- Job: carry one steered front wheel's knuckle at the end of a delivery robot's axle beam.
- Datum: kingpin axis, at the height of the beam's centre; inboard and up are positive.
- Beam: 40 x 40 x 3 mm steel tube, its end face 45 mm inboard.
- Knuckle: a 40 mm square block, 64 mm tall over its bush lips (-32 to 32), turning 32 degrees each way. A thrust bearing 17 x 30 x 9 lies on top. Leave 0.4 mm end play.
- Wheel brake: 150 mm across, centred at the datum's height; it turns with the knuckle, its flat back 28 mm outboard of the kingpin axis.
- Kingpin: 17 mm, inserted from above; at the knuckle's lower end it steps down to an M12 thread with a nut.
- Load: 1,000 N upward at 57 mm outboard, with 500 N outward at the tyre's foot, 175 mm below.
- Outdoors, wet and salted roads.
- 200 a year.

The knuckle needs two aligned supports, one above and one below, so I bend a U from 8 mm S355. It is 50 mm wide and welded by its back to the beam.

The moment is 57 + 88 = 145 N m. Across legs 80 mm apart, and with the side force itself, that is about 1.6 kN on the upper leg and 2.1 on the lower. With the upward load, the back bends at the upper edge of the beam with about 80 N m: 150 MPa over 50 x 8, under half of yield.

Bending and welding leave the legs out of true. Both inner faces are therefore milled 1 mm deep after welding, to a gap of 73.4 mm: 64 for the knuckle, 9 for the bearing and 0.4 of play. The upper hole is reamed to 17. The lower one is only 12.2, so the pin's shoulder pulls down on that leg and the nut can't squeeze the U shut. The back's inner face is 37 mm from the axis and clears the block's corners, which swing at 27. The legs end 22 mm outboard, with corners rounded to 16 mm: at full lock they reach 26 mm toward the brake's back and clear it by 2. An 8 mm hole vents the beam.

The part in build123d (millimetres):

```python
"""Yoke."""

from build123d import *

LEAD_IN = 0.5
KINGPIN_D = 17
BUSH_LIP = 2
BLOCK_H = 60
THRUST_H = 9
END_PLAY = 0.4
YOKE_T = 8
YOKE_W = 50
YOKE_BACK = 45
YOKE_BEND = 12
YOKE_TIP = 22
YOKE_FACING = 1
YOKE_SEAT = 17
YOKE_TOP, YOKE_FOOT = BLOCK_H / 2 + BUSH_LIP + THRUST_H, -BLOCK_H / 2 - BUSH_LIP - END_PLAY
Y = Vector(0, 1, 0)
Z = Vector(0, 0, 1)
ON_BASE = (Align.CENTER, Align.CENTER, Align.MIN)


def rounded(points, inset=0):
    """A polygon of (x, y) and (x, y, corner radius), with its outline moved inward by inset."""
    with BuildSketch(mode=Mode.PRIVATE) as outline:
        corners = [p[:2] for p in points]
        clockwise = sum((b[0] - a[0]) * (b[1] + a[1]) for a, b in zip(corners, corners[1:] + corners[:1])) > 0
        Polygon(*(corners[::-1] if clockwise else corners), align=None)
        for x, y, *radius in points:
            if any(radius):
                fillet(outline.vertices().sort_by_distance((x, y, 0))[0], radius[0])
        if inset:
            offset(amount=-inset, kind=Kind.INTERSECTION)
    return outline.sketch


def rod(diameter, start, end, points=((0, 0),), plane=Plane.XY, mode=Mode.ADD):
    """Cylinders between two heights over a plane."""
    with Locations(*(Location(plane) * Pos(x, y, min(start, end)) for x, y in points)):
        Cylinder(diameter / 2, abs(end - start), align=ON_BASE, mode=mode)


def bore(diameter, start, end, points=((0, 0),), plane=Plane.XY):
    rod(diameter, start, end, points, plane, Mode.SUBTRACT)


def lead_in(diameter, places):
    """Chamfers the mouths of bores; each place looks out of its bore."""
    with Locations(*places):
        add(turned([(0, 0), (diameter / 2 + LEAD_IN, 0), (diameter / 2 - LEAD_IN, -2 * LEAD_IN), (0, -2 * LEAD_IN)]), mode=Mode.SUBTRACT)


def block(xs, ys, zs, mode=Mode.ADD):
    with Locations((sum(xs) / 2, sum(ys) / 2, sum(zs) / 2)):
        Box(*(abs(b - a) for a, b in (xs, ys, zs)), mode=mode)


def flange(start, end, outward, up, thickness, length, angle=90, radius=None):
    """Bends a flange toward up from the plate's edge that runs from start to end on its up side; length is the straight part."""
    start, end, outward, up = Vector(start), Vector(end), Vector(outward), Vector(up)
    edge = Face(Wire.make_polygon([start, end, end - up * thickness, start - up * thickness]))
    axis = Axis(start + up * (radius or thickness), outward.cross(up))
    revolve(edge, axis, angle)
    extrude(edge.rotate(axis, angle), amount=length, dir=outward.rotate(Axis((0, 0, 0), axis.direction), angle))


def turned(profile):
    """A round piece from its (radius, z) outline."""
    with BuildPart() as piece:
        with BuildSketch(Plane.XZ):
            add(rounded(profile))
        revolve(axis=Axis.Z)
    return piece.part


YOKE_LEG = YOKE_T - YOKE_FACING
KINGPIN_TAIL_HOLE = 12.2


def bent_yoke():
    """About the kingpin, with its back toward +y."""
    back, (foot, top) = YOKE_BACK - YOKE_T, (YOKE_FOOT + YOKE_FACING + YOKE_BEND, YOKE_TOP - YOKE_FACING - YOKE_BEND)
    with BuildPart() as yoke:
        block((-YOKE_W / 2, YOKE_W / 2), (back, YOKE_BACK), (foot, top))
        for z, way in ((foot, -Z), (top, Z)):
            flange((-YOKE_W / 2, back, z), (YOKE_W / 2, back, z), way, -Y, YOKE_T, back - YOKE_BEND + YOKE_TIP, radius=YOKE_BEND)
        fillet(yoke.edges().filter_by(Axis.Z).group_by(Axis.Y)[0], 16)
        bore(8, back, YOKE_BACK, plane=Plane.ZX)  # vents the beam
    return yoke.part


with BuildPart() as yoke:
    add(bent_yoke())
    block((-YOKE_W, YOKE_W), (-YOKE_TIP, YOKE_SEAT), (YOKE_FOOT, YOKE_TOP), Mode.SUBTRACT)  # seats of the thrust bearing and the lower bush
    bore(KINGPIN_D, 0, BLOCK_H)
    lead_in(KINGPIN_D, [Pos(0, 0, YOKE_TOP + YOKE_LEG)])
    bore(KINGPIN_TAIL_HOLE, -BLOCK_H, 0)

result = yoke.part
```
